A drone's motor housing is split in the plane of its arm, and the joint needs a seal against dust and spray mist that survives being opened for service. Taking the motor's axis as origin, with the arm coming from −x, the walls to be sealed form a drum of 84 mm outside and 79 mm inside diameter, a neck with faces 17 and 19.5 mm either side of the centre line, and a cuff from x −93 to −46 round a 40 mm tube that ends at x −49. The cuff is 46 mm across. The two halves stand 0.7 mm apart once their screws have drawn the cuff onto the tube; that clamping must not be hindered. Yearly need: 2,400.

The screws must close the cuff on the tube, so the seal has to yield long before the tube is gripped. Soft foam does that; a hard flat gasket would hold the halves apart. At 1 mm thick it is squeezed by 30% in the 0.7 mm gap.

It is one piece, die-cut from sheet, so there is no joint in the drum where water could enter. It starts beside the tube at x −93, runs along the cuff as a 3 mm strip, follows the neck and drum at 2.5 mm wide, and returns on the other side. The end toward the arm stays open because the tube fills it.

The strip covers the walls only. It leaves the inside free for the electronics and stays off the clamping ears outside the cuff.

The part in FreeCAD (millimetres):

```python
"""Pod gasket. It runs from one side of the tube round neck and drum to the other."""

import math

import FreeCAD as App
import Part
from FreeCAD import Vector

TUBE_D = 40
POD_R = 42
POD_WALL = 2.5
POD_GASKET_T = 1  # the foam is squeezed by 30%
CUFF_R = 23
CUFF_FROM = -93
CUFF_TO = -46
TUBE_STOP = -49
NECK_HALF = 17


def outline(r, neck, cuff, cuff_to):
    x = -math.sqrt(r**2 - neck**2)  # where the neck meets the drum
    drum = Part.Arc(Vector(x, -neck, 0), Vector(r, 0, 0), Vector(x, neck, 0)).toShape()
    sides = Part.makePolygon([
        Vector(x, neck, 0),
        Vector(cuff_to, neck, 0),
        Vector(cuff_to, cuff, 0),
        Vector(CUFF_FROM, cuff, 0),
        Vector(CUFF_FROM, -cuff, 0),
        Vector(cuff_to, -cuff, 0),
        Vector(cuff_to, -neck, 0),
        Vector(x, -neck, 0),
    ])
    return Part.Face(Part.Wire([drum] + sides.Edges))


outer = outline(POD_R, NECK_HALF + POD_WALL, CUFF_R, CUFF_TO).extrude(Vector(0, 0, POD_GASKET_T))
inner = outline(POD_R - POD_WALL, NECK_HALF, TUBE_D / 2, TUBE_STOP).extrude(Vector(0, 0, POD_GASKET_T))
seal = outer.cut(inner)

result = seal
Part.show(result)
```
